People push our cleaning robot by a handle that pulls up on two tubes. Design the grip on top; one each, 200 a year.

Datum: midway between the tubes, on the seat where the stowed grip rests; x rearward, z up.

- Tubes: 16 mm outside, at y = ±36, leaning forward 3.5 degrees. They end 20 mm above the seat, and each has a 3.1 mm cross hole, fore and aft, 10 mm up.
- Latch on the seat: 13 × 45 × 8 mm. Its knobs rise to z = 21, and its 4 mm bolts run out to the tubes at z = 4. The stowed grip must cover it.
- Well: 118 mm wide, from x = −11.4 rearward.
- Stop button: at (27, −73), 21 mm across, its top at z = 30. A palm must hit it unhindered; the deck beside it is at z = 12.

Push or pull is 200 N, with wet, gloved hands.

The grip combines tilted blind bores, a hollow for the latch and a finger loop. Sintered PA12 makes all that in one piece without a tool, which suits 200 a year.

The front block is 27 mm high, enough to bury the tube ends and to hold a pocket 24 mm deep over the latch's knobs. A 5.5 mm groove clears the bolts. The tubes sit 20 mm deep in 16.2 mm bores, each held by a 3 mm spring pin.

The loop behind is only 14 mm high. It lies nearly level with the deck, so a palm on the stop button doesn't meet it. Its opening is 100 × 35 mm, which takes four gloved fingers: those of a big hand are about 25 mm thick and 100 mm wide together. An opening of 92 × 20 mm would take bare fingers only, being 8 mm too narrow for the four and 5 mm too short for their thickness. Side arms of 8 mm keep the loop 116 mm wide, within the well, and as the well is open behind, the loop can reach back to x = 57.

The loop's rear bar is 10 × 14 mm. With 200 N at the middle of 100 mm it bends with about 23 MPa, under half of what PA12 bears. Top edges are rounded to 3 mm.

The part in build123d (millimetres):

```python
"""Handle grip. Its loop lies nearly level with the deck, clear of a hand on the stop button.
Drawn in the robot's coordinates: the brief's datum is at (498.9, 0, 638), with the same axes."""

import math
from build123d import *

ADD = Mode.ADD
CUT = Mode.SUBTRACT
LEFT = -1
RIGHT = 1
SIDES = (LEFT, RIGHT)
X, Y, Z = Vector(1, 0, 0), Vector(0, 1, 0), Vector(0, 0, 1)
FAR = 800
BODY = (228, 24, 544, 251, 8, 3.5, 5, 100)
FRONT_LEAN, REAR_LEAN, SIDE_LEAN = BODY[4:7]
BOW = 900
TOP = 671
TOP_REAR = 665
CONSOLE = ((487.5, 609), (520, 609), (544, 613), (541, TOP_REAR), (487.5, TOP_REAR))
BUTTON_SEAT = 650
GRIP_HALF = 58
GRIP_FOOT = 638
HANDLE_Y = 36
HANDLE_INSET = 20
TUBE_FOOT = 62
TUBE_LENGTH = 370
LATCH_AT = 416
GRIP_PIN_AT = 422
BOLT_D = 4
SPRING_PIN_D = 3  # ISO 8752; 3.4 before it is driven in
PLATE_TOP = 227


def sin(degrees):
    return math.sin(math.radians(degrees))


def cos(degrees):
    return math.cos(math.radians(degrees))


def tan(degrees):
    return math.tan(math.radians(degrees))


def at(point, axis=Z, x=None):
    """A place whose own z lies along axis."""
    axis = Vector(axis).normalized()
    x = Vector(x) if x is not None else Y if abs(axis.X) > 0.9 else X
    return Plane(point, x - axis * x.dot(axis), axis).location


def spot(place, *point):
    """Where a piece's own point lies once the piece is placed."""
    return (place * Pos(*point)).position


def outline(*corners):
    """A sketch through corners (u, v) or (u, v, radius)."""
    points, turns, edges = [Vector(*c[:2]) for c in corners], [], []
    for k, (p, corner) in enumerate(zip(points, corners)):
        if len(corner) < 3 or not corner[2]:
            turns.append((p,))
            continue
        a, b = (points[k - 1] - p).normalized(), (points[(k + 1) % len(points)] - p).normalized()
        half, r = math.acos(a.dot(b)) / 2, corner[2]
        turns.append((p + a * r / math.tan(half), p + (a + b).normalized() * (r / math.sin(half) - r), p + b * r / math.tan(half)))
    for turn, following in zip(turns, turns[1:] + turns[:1]):
        if len(turn) == 3:
            edges.append(Edge.make_three_point_arc(*turn))
        if (turn[-1] - following[0]).length > 1e-6:
            edges.append(Edge.make_line(turn[-1], following[0]))
    return Face(Wire(edges))


def oblong(u0, u1, v0, v1, r=0, r1=None):
    """A rectangle with corners of radius r, or r1 at its far end."""
    r1 = r if r1 is None else r1
    return outline((u0, v0, r), (u1, v0, r1), (u1, v1, r1), (u0, v1, r))


def centred(wide, high, r=0, about=(0, 0)):
    return oblong(about[0] - wide / 2, about[0] + wide / 2, about[1] - high / 2, about[1] + high / 2, r)


def disc(d, about=(0, 0)):
    return Pos(*about) * Face(Wire.make_circle(d / 2))


def laid(sketch, axis, level):
    """The sketch square to an axis: its u, v are y, z for "X"; x, z for "Y"; x, y for "Z"."""
    return {"X": Plane.YZ.offset(level), "Y": Plane.XZ.offset(-level), "Z": Plane.XY.offset(level)}[axis] * sketch


def pad(sketch, axis, start, end, mode=ADD, place=Location()):
    """Extrudes a sketch along an axis from start to end."""
    way = spot(place, *{"X": X, "Y": Y, "Z": Z}[axis]) - place.position
    extrude(place * laid(sketch, axis, min(start, end)), abs(end - start), dir=way, mode=mode)


def block(x0, x1, y0, y1, z0, z1, mode=ADD, r=0):
    pad(oblong(*sorted((x0, x1)), *sorted((y0, y1)), r), "Z", z0, z1, mode)


def rounds(d, centres, axis="Z", start=-FAR, end=FAR, mode=ADD, place=Location()):
    """A pattern of round bosses."""
    way = spot(place, *{"X": X, "Y": Y, "Z": Z}[axis]) - place.position
    extrude([place * laid(disc(d, c), axis, min(start, end)) for c in centres], abs(end - start), dir=way, mode=mode)


def holes(d, centres=((0, 0),), axis="Z", start=-FAR, end=FAR, place=Location()):
    """A pattern of holes; a tapped one is drawn at its major diameter."""
    rounds(d, centres, axis, start, end, CUT, place)


def extent(form, z, inset=0):
    """Front, rear and half width of a form at height z, then its corner radius and the corners' run from the ends."""
    level, front, rear, half, *leans, core = form
    fall = [(z - level) * tan(lean) + inset / cos(lean) for lean in leans]
    r = half - fall[2] - core
    return front + fall[0], rear - fall[1], half - fall[2], r, BOW - inset - math.sqrt((BOW - inset - r) ** 2 - core ** 2)


HANDLE = [at((extent(BODY, PLATE_TOP)[1] - HANDLE_INSET, side * HANDLE_Y, PLATE_TOP), (-sin(REAR_LEAN), 0, cos(REAR_LEAN))) for side in SIDES]
BOLTS = [at(spot(place, 0, -side * 8, LATCH_AT), Y * side, Z) for place, side in zip(HANDLE, SIDES)]
LATCH = Pos(BOLTS[0].position.X, 0, GRIP_FOOT)

with BuildPart() as grip:
    block(CONSOLE[0][0], 556, -GRIP_HALF, GRIP_HALF, GRIP_FOOT, BUTTON_SEAT + 2, r=6)
    block(511, 546, -50, 50, GRIP_FOOT, TOP, CUT, r=9)  # takes four gloved fingers
    fillet(grip.edges().group_by(Axis.Z)[-1], 3)
    block(CONSOLE[0][0], 511, -GRIP_HALF + 6, GRIP_HALF - 6, GRIP_FOOT, TOP_REAR, r=6)
    fillet(grip.edges().group_by(Axis.Z)[-1], 3)
    block(490, 508.5, -24, 24, GRIP_FOOT, TOP_REAR - 3, CUT, r=2)
    pad(centred(BOLT_D + 1.5, 2 * HANDLE_Y), "Z", 0, 7.5, CUT, LATCH)
    for place in HANDLE:
        holes(16.2, end=TUBE_FOOT + TUBE_LENGTH, place=place)
        holes(SPRING_PIN_D, [(0, GRIP_PIN_AT)], "X", -15, 15, place)

result = grip.part
```
